A control has to know when an index table is in the middle of its rest, which lasts 90° of each camshaft turn. Design the part on the plain 19.01 mm shaft that works a limit switch once a turn: the switch's roller, 11 mm in diameter and 4 mm wide, runs in a plane 22 mm out from the bearing carrier's face, stands free at 21.5 mm from the shaft's axis, and needs 2.5 mm of push, with 1.5 mm more before it bottoms. The spring pushes back with 10 N at 58 turns a minute. A fitter must be able to set its angle; a keyway starts 34 mm out from the carrier's face. 400 a year.

Timing sets the outline. The disc has a radius of 21 mm, so the switch's roller hangs 0.5 mm clear of it. The lobe rises to 24.75 mm, which pushes 3.25 mm, 0.75 mm more than the switch needs and 0.75 mm short of bottoming. A 24 mm lobe would give exactly the 2.5 mm of push and nothing over, so a lobe, bore or bracket that is 0.1 mm out could leave the switch unworked.

The top of the lobe spans 30°. Straight flanks run tangent to the disc 47° to either side of the middle, but the roller, hanging 0.5 mm clear of the disc, meets them only 36° from the middle. That is within the 45° of rest to either side, so the switch is never touched while the table moves.

The disc is 8 mm wide for a 4 mm roller, which forgives some misplacing along the shaft. A hub 34 mm across and 12 mm long gives an M6 set screw 7.5 mm of thread on plain shaft, and lets the angle be set freely. Hub and bore are turned from C45, the lobe is milled, and the part is blackened.

CAD program (build123d, mm):

```python
"""Cycle cam. z = 0 is the disc's inner face, 18 mm out from the bearing carrier's face; the hub points to the carrier."""

import math
from build123d import *

M6 = (6, 1)
EDGE = 0.5
SHAFT_END_BORE = 19.03
CYCLE_R = 21
CYCLE_LIFT = 3.75  # pushes the switch 3.25: it needs 2.5 and bottoms at 4
CYCLE_LOBE = 30
CYCLE_W = 8
CYCLE_HUB = (17, 12)
UP = (Align.CENTER, Align.CENTER, Align.MIN)
DOWN = (Align.CENTER, Align.CENTER, Align.MAX)


def cycle_cam_outline():
    """Its lobe, toward +x, presses the limit switch in mid-dwell."""
    ramp = CYCLE_LOBE / 2 + math.degrees(math.acos(CYCLE_R / (CYCLE_R + CYCLE_LIFT)))
    with BuildSketch() as track:
        with BuildLine():
            lobe = CenterArc((0, 0), CYCLE_R + CYCLE_LIFT, -CYCLE_LOBE / 2, CYCLE_LOBE)
            base = CenterArc((0, 0), CYCLE_R, ramp, 360 - 2 * ramp)
            Line(lobe @ 1, base @ 0)
            Line(base @ 1, lobe @ 0)
        make_face()
    return track.sketch


with BuildPart() as cam:
    extrude(cycle_cam_outline(), CYCLE_W)
    Cylinder(*CYCLE_HUB, align=DOWN)
    Hole(SHAFT_END_BORE / 2)
    chamfer(cam.edges().group_by(Axis.Z)[0] + cam.faces().sort_by(Axis.Z)[-1].inner_wires().edges(), EDGE)
    with Locations(Location((0, 0, -CYCLE_HUB[1] / 2), (-90, 0, 0))):
        Cylinder(M6[0] / 2, CYCLE_HUB[0], align=UP, mode=Mode.SUBTRACT)

result = cam.part
```
